Holds a robot's shoulder servo and the bearings of its arm. Datum: the shoulder axis at the beam's end face; x outward, y rearward, z up.

- Beam end: y ±24, z −40 to 24; M3 threads at y ±19, z 19 and −35.
- Servo: front face at x = 0; M2 threads at y ±7.75, z −14 and −28. Its 20 mm horn ends at x = 5 and must run true to the bearings.
- Two bearings 25 × 37 × 7 side by side, x = 5.5 to 19.5, then a 37 mm snap ring. They sit on a journal, screwed to the horn, whose 27 mm flange turns at x = 4 to 5.5.
- The arm turns beyond x = 25.5, apart from a 28.5 mm boss that reaches in to the bearings. A cover with a 57 mm hole surrounds the axis.
- A flat lead, 4.8 × 1.6 mm, must be held at the rear edge, y = 27, z = −9. The other shoulder uses the same piece, turned half round about z.
- Loads: 0.9 N m tilting, 50 N along the axis, 3.4 N m servo stall.
- 40 a year, indoors.

The bearings need a true seat, which a printer alone does not give. I print the mount in PETG with the seat upright, then bore it to 37.02 mm and cut the ring's groove to 38.2 mm. A 20.1 mm hole bored in line with the seat centres the servo by its horn.

A 4 mm plate covers the beam's end and takes the four M3 screws. From it rises a 43 mm housing, 23 mm out from the beam, short of the turning arm. Its wall is 3 mm round the bearings.

The tilting moment is 0.9 N m / 7 mm = 130 N on each bearing, 0.5 MPa on the seat. A 50 N pull puts 0.7 MPa on the groove's 70 mm² flank.

Each M2 screw has 2.5 mm of print under its head. The upper two are reached through the open seat, so the servo goes in before the bearings. Both edges carry a slit clip for the lead, because the half turn swaps front and rear.

The model, in CadQuery:

```python
"""Pitch mount. Here x = 0 is the robot's middle: the beam's end face, the brief's datum, lies at x = 104.5."""

import cadquery as cq

LARGE_FACE, LARGE_HORN = 18, 22.5                # the large servo
LARGE_ROWS, LARGE_ACROSS = (14, 28), 15.5
HORN_D = 20
HORN_T = 3
CASE_GRIP = 2.5                                  # print under a case screw
HORN_PILOT = HORN_D + 0.1
PILOT_DEPTH = 1
CORE_D, LEAD_SLIT, LEAD_WAY = 1.6, 2, (6, 3)     # a core of the flat servo lead; the width of the clip's pocket; its height comes first in the last pair. The slit into it is 0.2 narrower than a core
CLEAR = {2: 2.4, 3: 3.4}
HEAD_ROOM = {2: 4.6}
BEARING_D = 37
BEARING_W = 7
BEARINGS = 2                                     # side by side, they take the tilting moment: 0.9 N m at a shoulder is 130 N on each
BEARING_STACK = BEARINGS * BEARING_W
SEAT_D = 43
SEAT_ROOM = 34
SEAT_BORE = BEARING_D + 0.02
SPLINE_FLOAT = 0.5                               # the horn has no centre screw and stands off the servo shaft's end, with 2.9 mm of spline in mesh: 56 MPa at a stall
GROOVE_D = 38.2
GROOVE_W = 1.6
FLANGE_T = 1.5
FLANGE_TOP = FLANGE_T - PILOT_DEPTH              # from the face that bears on the horn
JOURNAL_TOP = FLANGE_TOP + BEARING_STACK
SEAT_FLOOR, SEAT_TOP = SPLINE_FLOAT + FLANGE_TOP, SPLINE_FLOAT + JOURNAL_TOP   # from a servo's horn height
SEAT_MOUTH = SEAT_TOP + 3.5
LEAD_IN = 0.5
PITCH_HORN_X = 109
BEAM_END = PITCH_HORN_X - LARGE_HORN + LARGE_FACE
BEAM_Y = 24
BEAM_BOTTOM = -40
BEAM_EAR = 24
MOUNT_T, MOUNT_SCREWS = 4, [(y, z) for y in (-19, 19) for z in (19, -35)]
CLIP_Y, CLIP_Z = 27, -9                          # the mount has a clip on each edge: on either shoulder the rear one holds the arm's lead ahead of its slack loop


def across_x(x):
    """A workplane across the x axis, with y and z as its own axes."""
    return cq.Workplane("YZ", origin=(x, 0, 0))


mount = (
    across_x(BEAM_END)
    .center(0, (BEAM_EAR + BEAM_BOTTOM) / 2)
    .rect(2 * BEAM_Y, BEAM_EAR - BEAM_BOTTOM)
    .extrude(MOUNT_T)
    .edges("|X")
    .fillet(5)
)

for s in (-1, 1):
    clip = (
        across_x(BEAM_END)
        .center(s * (BEAM_Y + CLIP_Y + 4) / 2, CLIP_Z - 0.5)
        .rect(CLIP_Y + 4 - BEAM_Y, 13)
        .extrude(MOUNT_T)
    )
    pocket = (
        across_x(BEAM_END)
        .center(s * CLIP_Y, CLIP_Z)
        .rect(LEAD_SLIT, LEAD_WAY[0])
        .extrude(MOUNT_T)
    )
    slit = (
        across_x(BEAM_END)
        .center(s * CLIP_Y, CLIP_Z + 3)
        .rect(CORE_D - 0.2, 6)
        .extrude(MOUNT_T)
    )
    mount = mount.union(clip).cut(pocket).cut(slit)

# The bearings' seat with the snap ring's groove and, bored in line with it, the hole that centres the servo by its horn
face = LARGE_FACE - LARGE_HORN
housing = across_x(BEAM_END).circle(SEAT_D / 2).extrude(SEAT_MOUTH - face)
bore = (
    cq.Workplane("XY", origin=(PITCH_HORN_X, 0, 0))
    .polyline([
        (face, 0),
        (face, HORN_PILOT / 2 + LEAD_IN),
        (face + LEAD_IN, HORN_PILOT / 2),
        (-HORN_T / 2, HORN_PILOT / 2),
        (-HORN_T / 2, SEAT_ROOM / 2),
        (SEAT_FLOOR, SEAT_ROOM / 2),
        (SEAT_FLOOR, SEAT_BORE / 2),
        (SEAT_TOP, SEAT_BORE / 2),
        (SEAT_TOP, GROOVE_D / 2),
        (SEAT_TOP + GROOVE_W, GROOVE_D / 2),
        (SEAT_TOP + GROOVE_W, SEAT_BORE / 2),
        (SEAT_MOUTH - LEAD_IN, SEAT_BORE / 2),
        (SEAT_MOUTH, SEAT_BORE / 2 + LEAD_IN),
        (SEAT_MOUTH, 0),
    ])
    .close()
    .revolve(360, (0, 0, 0), (1, 0, 0))
)
mount = mount.union(housing).cut(bore)

case_screws = [(y * LARGE_ACROSS / 2, -row) for row in LARGE_ROWS for y in (-1, 1)]
mount = (
    mount
    .copyWorkplane(across_x(PITCH_HORN_X + SEAT_MOUTH))
    .pushPoints(case_screws)
    .cboreHole(CLEAR[2], HEAD_ROOM[2], SEAT_MOUTH - face - CASE_GRIP)
    .copyWorkplane(across_x(BEAM_END + MOUNT_T))
    .pushPoints(MOUNT_SCREWS)
    .hole(CLEAR[3])
)

result = mount
```
